Design the rear cover of a servo motor, which keeps dust and splashing water (IP64) off the encoder. The datum is its joint face, with z to the rear. The encoder is 56 mm across, lies on the axis and reaches z = 29. Its plug and leads leave sideways, so keep 40 mm of radius free around it.

The shield in front has an open chamber of 90.4 mm, which the seal must surround. It offers four M4 threads at (±29, ±45) and two 3 mm dowels at ±(46.5, -19.5) that stand out 3 mm. Four M5 screws with 8.5 mm heads, at (±45, ±29), hold that shield and must come out past the cover. The motor's four M8 mounting bolts, with 13 mm heads at (±40.7, ±40.7), are reached from the rear, so the cover must leave its corners open for them. The cover may be 115 mm wide and 69 mm deep. Workshops take it off to change encoders; 5,000 a year.

The cover is a plain cup with draft, die-cast in A380 and faced, grooved and drilled in one set-up. It is 39 mm deep with a 3 mm end wall, so the encoder has 7 mm behind it. The room inside is 89.5 mm across at the mouth and narrows by 1.7° a side, which keeps more than 43 mm of radius for the leads.

Grooves run down the outside at all eight screw places. Four are open from end to end, so the shield's M5 heads pass. The other four end in ears 3.5 mm thick, on which the cover's own screws sit.

The seal is a 90 × 1.5 O-ring in a groove 1.15 mm deep, which squeezes it by 0.35 mm. The groove's inner wall is 91.5 mm across, so the ring is stretched onto it and stays in when the cover comes off. Beside the open grooves the outer wall thins to about 1.1 mm. The dowel holes are 3.2 mm, for an easy fit.

The part in build123d (millimetres):

```python
"""Encoder cover."""

from math import copysign, radians, tan
from build123d import *

CHANNEL, CHANNEL_R, EDGE_R = 33, 8, 1.5             # corner channels for the mounting bolts
GROOVE_FLOOR, GROOVE_WALL, GROOVE_R = 40.6, 23.6, 5  # grooves for the rear screws
SCREW_FAR, SCREW_NEAR = 45, 29
DRAFT = 1
CORE_DRAFT = 2.5
STOCK = 0.5
ORING_W = 2
DOWEL_L = 8
DOWEL_HOLE = 3.2
DOWEL_X = 46.5
DOWEL_Y = 19.5
COVER_L, COVER_HALF, COVER_EAR_T, COVER_HOLE = 39, 50.2, 3.5, 4.5
COVER_ROOM_D, COVER_WALL = 89.5, 3
COVER_ORING_BORE, FACE_GROOVE = 91.5, 1.15          # the groove's inner wall stretches its 90 ring, which so stays in
FRONT_SCREWS = [(sx * a, sy * b) for a, b in ((SCREW_FAR, SCREW_NEAR), (SCREW_NEAR, SCREW_FAR))
                for sx, sy in ((1, 1), (-1, 1), (-1, -1), (1, -1))]
REAR_SCREWS, COVER_SCREWS = FRONT_SCREWS[:4], FRONT_SCREWS[4:]
COVER_DOWELS = [(DOWEL_X, -DOWEL_Y), (-DOWEL_X, DOWEL_Y)]


def lean(height, angle=CORE_DRAFT):
    return height * tan(radians(angle))


def outline(corners, plane=Plane.XY):
    """A sketch through corners (x, y), or (x, y, radius) where they are rounded."""
    with BuildSketch(plane) as sketch:
        with BuildLine():
            Polyline([corner[:2] for corner in corners], close=True)
        make_face()
        for x, y, radius in (corner for corner in corners if len(corner) == 3):
            fillet(sketch.vertices().sort_by_distance((x, y, 0))[0], radius)
    return sketch.sketch


def half_section(corners):
    """A sketch through corners (radius, z), to be revolved."""
    return outline(corners, Plane.XZ)


def fourfold(quarter):
    """The corners of the first quadrant, repeated round the axis."""
    return [(c * x - s * y, s * x + c * y, *rest) for c, s in ((1, 0), (0, 1), (-1, 0), (0, -1)) for x, y, *rest in quarter]


def body_corners(half):
    return fourfold([(half, CHANNEL, EDGE_R), (CHANNEL, CHANNEL, CHANNEL_R), (CHANNEL, half, EDGE_R)])


def grooved_outline(half, plane, grooves):
    """The body's section with a groove behind the head of each of these screws."""
    with BuildSketch(plane) as sketch:
        add(outline(body_corners(half)))
        for x, y in grooves:
            spots = [(GROOVE_FLOOR + 15, GROOVE_WALL + 15), (half, GROOVE_WALL), (GROOVE_FLOOR, CHANNEL)]
            spots = spots if abs(x) > abs(y) else [spot[::-1] for spot in spots]
            middle, *crests = [(copysign(u, x), copysign(v, y), 0) for u, v in spots]
            with Locations(middle):
                RectangleRounded(30, 30, GROOVE_R, mode=Mode.SUBTRACT)
            fillet([sketch.vertices().sort_by_distance(crest)[0] for crest in crests], EDGE_R)
    return sketch.sketch


def drafted(sketch, height, angle=DRAFT):
    """An extrusion along z whose walls lean inward from the sketch."""
    way = (0, 0, 1 if height > 0 else -1)
    with BuildPart() as body:
        extrude(sketch, abs(height), dir=way)
        draft(body.faces() - body.faces().filter_by(Plane.XY), Plane(sketch.face().center(), z_dir=way), angle)
    return body.part


def drilled(drill, depth, thread=0, thread_depth=0):
    """A blind hole down from z = 0 with the drill's point, and its thread at the major diameter."""
    mouth = [(thread / 2, 0), (thread / 2, -thread_depth), (drill / 2, -thread_depth)] if thread else [(drill / 2, 0)]
    with BuildPart() as hole:
        revolve(half_section([(0, 0), *mouth, (drill / 2, -depth), (0, -depth - lean(drill / 2, 20))]), Axis.Z)
    return hole.part


def cover_casting():
    parting = Plane.XY.offset(-STOCK)
    room, floor = COVER_ROOM_D / 2, COVER_L - COVER_WALL
    with BuildPart() as casting:
        add(drafted(grooved_outline(COVER_HALF, parting, FRONT_SCREWS), COVER_L + STOCK))
        fillet(casting.edges().group_by(Axis.Z)[-1], 0.6)
        # Ears for its four screws
        add(drafted(grooved_outline(COVER_HALF, parting, REAR_SCREWS), COVER_EAR_T + STOCK))
        # Room for the encoder
        revolve(half_section([(0, -STOCK), (room, -STOCK), (room - lean(floor, 1.7), floor, 2), (0, floor)]), Axis.Z, mode=Mode.SUBTRACT)
    return casting.part


with BuildPart() as cover:
    add(cover_casting())
    split(bisect_by=Plane.XY, keep=Keep.TOP)
    # O-ring groove
    with BuildSketch():
        Circle(COVER_ORING_BORE / 2 + ORING_W)
        Circle(COVER_ORING_BORE / 2, mode=Mode.SUBTRACT)
    extrude(amount=FACE_GROOVE, mode=Mode.SUBTRACT)
    with Locations(*COVER_SCREWS):
        Hole(COVER_HOLE / 2)
    with Locations(*COVER_DOWELS):
        add(drilled(DOWEL_HOLE, DOWEL_L / 2), rotation=(180, 0, 0), mode=Mode.SUBTRACT)

result = cover.part
```
